A robotic mower's rear wheel drive needs a carrier on the outside of the sealed housing. Distances run outward from the housing's pad; the axle is the centre.

1. Pad: 78 x 57 mm, with a 44 mm hole. Four 4.2 mm thread-forming screws come from inside, at ±29 along and ±18 up.
2. Gasket: 1.25 mm rubber, to be squeezed to 1 mm and no further. It has 7.6 mm holes round the screws.
3. Gearbox: 42 mm across, front face at 8 mm, four M3 screws on a 36 mm circle, at 45 degrees, with O-rings under their heads to seal their holes.
4. Its 12 mm shaft runs in two 12 x 24 x 6 bearings, at 8 to 14 and 23 to 29 mm. A 12 x 25 x 5 seal follows, at 29 to 34 mm.
5. The wheel's hub starts at 36.8 mm.
6. Load: 70 N up at 56 mm, and 8.4 N m peak torque.
7. Mud and rain. 40,000 a year.

The wheel's 70 N acts well outside the bearings, so the outer one takes 70 x 45 / 15 = 210 N. Both bearings and the seal therefore sit in one stiff nose, cored from each end with a shoulder between. Injection-moulded PA6-GF30 gives that stiffness and takes the screw threads directly.

The seats are 0.2 mm under the bearings' size, for a press fit. The gearbox front drops into a 42.3 mm recess that centres it.

The base is a 76 x 55 mm plate, 3 mm thick, with a 20 mm wall round its edge. The wall stiffens it without a thick section that would sink.

Four screw bosses stand on the plate. Each continues 1 mm through the gasket as a 7 mm standoff. The standoffs stop on the pad, so the rubber is squeezed by 20% however hard the screws are driven. At peak torque each screw carries 8.4 / 0.034 / 4 = 62 N sideways.

CAD program (build123d, mm):

```python
"""Motor holder. z = 0 on the plate's back, 1 mm outward from the housing's pad; z runs outward and y up."""

import math
from build123d import *

PILOT = 3.35
BOSS = 8.4
SMALL_PILOT = 2.3
SMALL_BOSS = 6
PIN_DRAFT, SEAT_LAND = 0.6, 7.5
BEARING_GRIP = 0.2
THIN_COVE = 1
DRAFT = 1
GASKET = 1
HOLDER = (76, 55)
HOLDER_SCREWS = [(x, y) for x in (29, -29) for y in (18, -18)]
HOLDER_CORNER = 6
STANDOFF = 7
GEARBOX_D = 42
GEARBOX_FACE = 7
GEARBOX_PCD = 36
HOLDER_NOSE = 34
AXLE_BEARINGS = (GEARBOX_FACE, 22)
CUT = Mode.SUBTRACT


def around(radius, count, start=0):
    return [(radius * math.cos(a), radius * math.sin(a)) for a in (math.radians(start + 360 * k / count) for k in range(count))]


def rect(x0, x1, y0, y1):
    return [(x1, y0), (x1, y1), (x0, y1), (x0, y0)]


def outline(points, radius=0, grow=0):
    """An anticlockwise polygon with round corners, grown all round."""
    ring = [Vector(p) for p in points]
    if sum(a.cross(b).Z for a, b in zip(ring, ring[1:] + ring[:1])) < 0:
        ring.reverse()
    corners = []
    for a, p, b in zip(ring[-1:] + ring[:-1], ring, ring[1:] + ring[:1]):
        u, v = (p - a).normalized(), (b - p).normalized()
        turn, out = math.atan2(u.cross(v).Z, u.dot(v)), Vector(u.Y + v.Y, -u.X - v.X).normalized()
        tip, r = p + out * (grow / math.cos(turn / 2)), radius and radius + grow * math.copysign(1, turn)
        reach = r * abs(math.tan(turn / 2))
        corners.append((tip - u * reach, tip - out * math.copysign(r / math.cos(turn / 2) - r, turn), tip + v * reach))
    edges = []
    for corner, following in zip(corners, corners[1:] + corners[:1]):
        edges += [Edge.make_three_point_arc(*corner)] if radius else []
        edges.append(Edge.make_line(corner[2], following[0]))
    return Face(Wire(edges))


def drafted(face, z0, z1, draft):
    """The face extruded from z0 to z1, narrowing on the way."""
    solid = extrude(face, abs(z1 - z0), dir=(0, 0, 1), taper=draft, mode=Mode.PRIVATE).solid()
    return Pos(0, 0, z0) * (solid if (z1 > z0) == (solid.center().Z > 0) else solid.mirror(Plane.XY))


def prism(points, z0, z1, radius=0, grow=0, draft=DRAFT, edge=0, mode=Mode.ADD):
    """A drafted extrusion of an outline; edge rounds its far end."""
    solid = drafted(outline(points, radius, grow), z0, z1, draft)
    add(solid.fillet(edge, solid.edges().group_by(Axis.Z)[-1 if z1 > z0 else 0]) if edge else solid, mode=mode)


def turned(*profile, fillets=(), mode=Mode.ADD):
    """A revolve of (r, z) points about Z; fillets: (point's number, radius)."""
    with BuildSketch(Plane.YZ) as section:
        Polygon(*profile, align=None)
        for k, radius in fillets:
            fillet(section.vertices().sort_by_distance((*profile[k], 0))[0], radius)
    add(revolve(section.sketch, Axis.Z, mode=Mode.PRIVATE), mode=mode)


def post(d, z0, z1, draft=0.0, mode=Mode.ADD):
    """A pin or boss, d across at z0, that narrows toward z1."""
    turned((0, z0), (d / 2, z0), (d / 2 - abs(z1 - z0) * math.tan(math.radians(draft)), z1), (0, z1), mode=mode)


def bore(d, z0, z1, draft=0.0):
    post(d, z0, z1, draft, CUT)


def seat(d, mouth, floor, lead=0.5):
    """A bearing seat or socket: a lead-in, draft where it is deep, and a straight land."""
    way, taper = math.copysign(1, floor - mouth), abs(floor - mouth) - lead - SEAT_LAND
    ease = [(d / 2 + taper * math.tan(math.radians(2)), mouth + way * lead), (d / 2, floor - way * SEAT_LAND)] if taper > 0.2 else [(d / 2, mouth + way * lead)]
    turned((0, mouth), (ease[0][0] + lead, mouth), *ease, (d / 2, floor), (0, floor), mode=CUT)


def boss(top, root, small=False):
    """A screw boss that widens from its face to its root."""
    post(SMALL_BOSS if small else BOSS, top, root, -1)


def pilot(mouth, floor, small=False, mode=CUT):
    """The hole in which a screw forms its thread."""
    post(SMALL_PILOT if small else PILOT, mouth, floor, PIN_DRAFT, mode)


def feet(part, z, way=1):
    """The sharp corners in which walls, ribs and bosses rise from a level face at height z (way -1: hang from it)."""
    floors = [face for face in part.faces().filter_by(Plane.XY) if abs(face.center().Z - z) < 0.01 and face.normal_at().Z * way > 0]
    walls = {edge: face for face in part.faces() if face not in floors for edge in face.edges()}
    facing = [(floor, edge, walls[edge].normal_at(edge @ 0.5)) for floor in floors for edge in floor.edges() if edge in walls]
    return [edge for floor, edge, out in facing if abs(out.Z) < 0.9 and floor.is_inside(edge @ 0.5 + Vector(out.X, out.Y) * 0.05)]


HOLDER_PLATE = rect(-HOLDER[0] / 2, HOLDER[0] / 2, -HOLDER[1] / 2, HOLDER[1] / 2)

inner, outer = AXLE_BEARINGS
with BuildPart() as holder:
    prism(HOLDER_PLATE, 0, 20, HOLDER_CORNER)
    prism(HOLDER_PLATE, 20, 3, HOLDER_CORNER, grow=-2.8, mode=CUT)
    fillet(feet(holder, 3), THIN_COVE)
    turned((0, 2), (GEARBOX_D / 2 + 4, 2), (GEARBOX_D / 2 + 4, 3), (GEARBOX_D / 2 + 2.5, 3), (GEARBOX_D / 2 + 2.4, GEARBOX_FACE + 3), (0, GEARBOX_FACE + 3), fillets=[(3, THIN_COVE)])
    post(29.6, GEARBOX_FACE + 2, HOLDER_NOSE, 0.7)
    with Locations(*HOLDER_SCREWS):
        boss(16, 2)
        post(STANDOFF, 0, -GASKET)  # limits the gasket's squeeze to 20%
        pilot(-GASKET, 13.5)
    bore(GEARBOX_D + 0.3, 0, GEARBOX_FACE, 0.7)
    seat(24 - BEARING_GRIP, inner, inner + 6)
    bore(25.25, HOLDER_NOSE, outer + 6, 1.5)
    seat(24 - BEARING_GRIP, outer + 6, outer, 0.3)
    bore(21.4, inner, outer, 1)
    with Locations(*around(GEARBOX_PCD / 2, 4, 45)):
        bore(3.4, GEARBOX_FACE, GEARBOX_FACE + 3)

result = holder.part
```
